- Frame round the door and screen on the sloping front of a laboratory bench machine. It covers the edge of the housing's opening and gives the front an even border.
- Datum: the middle of the front face's lower edge; heights run up the slope.
- Housing: painted cast polyurethane, with a recess 418 mm wide from 2 to 421.7 mm up, 3 mm deep, with 38 mm corner radii.
- Door: 364 mm wide, lower edge at 30 mm with 9 mm corner radii. As it folds open, that edge dips to 28.6 mm while it passes through the frame.
- Trim strip and screen panel above the door: 364.4 mm wide, ending at 397.2 mm with 10 mm corner radii.
- All of these lie flush with the front face.
- No load beyond knocks and wiping with 70% ethanol by gloved hands.
- 300 a year, with no money for hard moulding tools.

At 300 a year without hard tooling, a ring this large suits polyurethane cast in a soft mould, then painted. The housing is the same material, so the two expand alike.

- **Outside:** 417.4 x 419.1 mm with 37.7 mm corners, which leaves 0.3 mm all round in the recess. Castings can vary by more, so this edge may need trimming.
- **Thickness:** 3 mm, the depth of the recess, so the front is flush.
- **Opening:** 366 mm wide, from 27.5 to 398 mm up, with 10 mm corners. It leaves 0.8 mm beside the strip and the screen panel. Castings vary by about 0.3%, and 0.3% of 366 mm is 1.1 mm, or 0.55 mm a side, so the trim still fits.
- **Below the door:** the dipping edge clears the frame by 1.1 mm.
- **Front edges:** rounded to 1 mm, which is kind to gloves and holds paint better than a sharp edge.

The back is flat and 23 to 26 mm wide all round, for glue, so no screws show.

The part in build123d (millimetres):

```python
"""Bezel."""

import math
from build123d import *

WIDTH = 422
HEIGHT = 470
CORNER = 40
LEAN = 18
NOSE_Z = 67
COS = math.cos(math.radians(LEAN))
TRIM_T, RIM = 3, 2
OPENING_W, OPENING_LOW, OPENING_TOP, OPENING_R = 366, 27.5, 398, 10
CUT = Mode.SUBTRACT


def panel(width, low, top, radius, mode=Mode.ADD):
    with Locations((0, (low + top) / 2)):
        RectangleRounded(width, top - low, radius, mode=mode)


edge = RIM + 0.3
with BuildPart() as bezel:
    with BuildSketch():
        panel(WIDTH - 2 * edge, edge, (HEIGHT - NOSE_Z) / COS - edge, CORNER - edge)
        panel(OPENING_W, OPENING_LOW, OPENING_TOP, OPENING_R, CUT)
    extrude(amount=-TRIM_T)
    fillet(bezel.edges().group_by(Axis.Z)[-1], 1)

result = bezel.part
```
